- Joins a fixed-height pedestal tube to the removable column above it.
- Datum: column axis, at the joint face.
- Below: a tube 355.6 outside and 317.5 inside, ending 31 under the joint face. It must be centred.
- Above: a flange 496 across with a spigot 299.9 in diameter and 4 long. Twelve M20 bolts come down from it on a 440 circle, the first at 15 degrees.
- Loads: 16 kN m of bending from any side, and about 24 kN of weight.
- The column must come off without access to the underside.
- Indoors. One per machine, 12 a year.

With no access from below, the bolts need threads in this ring rather than nuts. Bending adds 4 × 16 / (12 × 0.44) = 12 kN to the worst bolt, which is little for an M20. The ring is 36 mm thick, so each thread is 1.8 diameters long.

The 300 mm bore takes the column's spigot. Underneath, a recess 356.2 across and 5 deep centres the tube for welding. The bolt circle lies 42 mm outside the tube, which leaves room for the weld beside the threaded holes.

S355 welds well to the tube. I flame-cut a ring from plate and turn both sides, but leave 2 mm on the joint face and in the bore. The weld pulls the ring, so both are finished to the drawn size after welding, in one setting and true to the pedestal's foot, because the joint face must be flat and square to the bore; a tilt here would grow over the height of the column.

CAD program (OpenSCAD, mm):

```openscad
// Pedestal flange.

$fn = 360;
eps = 0.01;

column_bolts = 12;
column_bolt_r = 220;
column_bolt_start = 15;
flange_d = 496;
flange_t = 32;
spigot_h = 4;
recess = 5;
pedestal_bore = 300;
tube_d = 355.6;

bolt_hole_d = 20;
chamfer = 1;

socket = tube_d / 2 + 0.3;
t = flange_t + spigot_h;

// A half section in radius and height, to revolve about z.
module profile() {
    bore = pedestal_bore / 2;
    rim = flange_d / 2;
    c = chamfer;
    polygon([
        [bore, -c], [bore + c, 0],
        [rim - c, 0], [rim, -c],
        [rim, c - t], [rim - c, -t],
        [socket + c, -t], [socket, c - t],
        [socket, recess - t],
        [bore + c, recess - t], [bore, recess - t + c]
    ]);
}

module drill(d, depth) {
    translate([0, 0, -depth - eps])
        cylinder(d = d, h = depth + 2 * eps);
}

difference() {
    rotate_extrude() profile();

    for (k = [0 : column_bolts - 1])
        rotate([0, 0, column_bolt_start + 360 * k / column_bolts])
            translate([column_bolt_r, 0, 0])
                drill(bolt_hole_d, t);
}
```
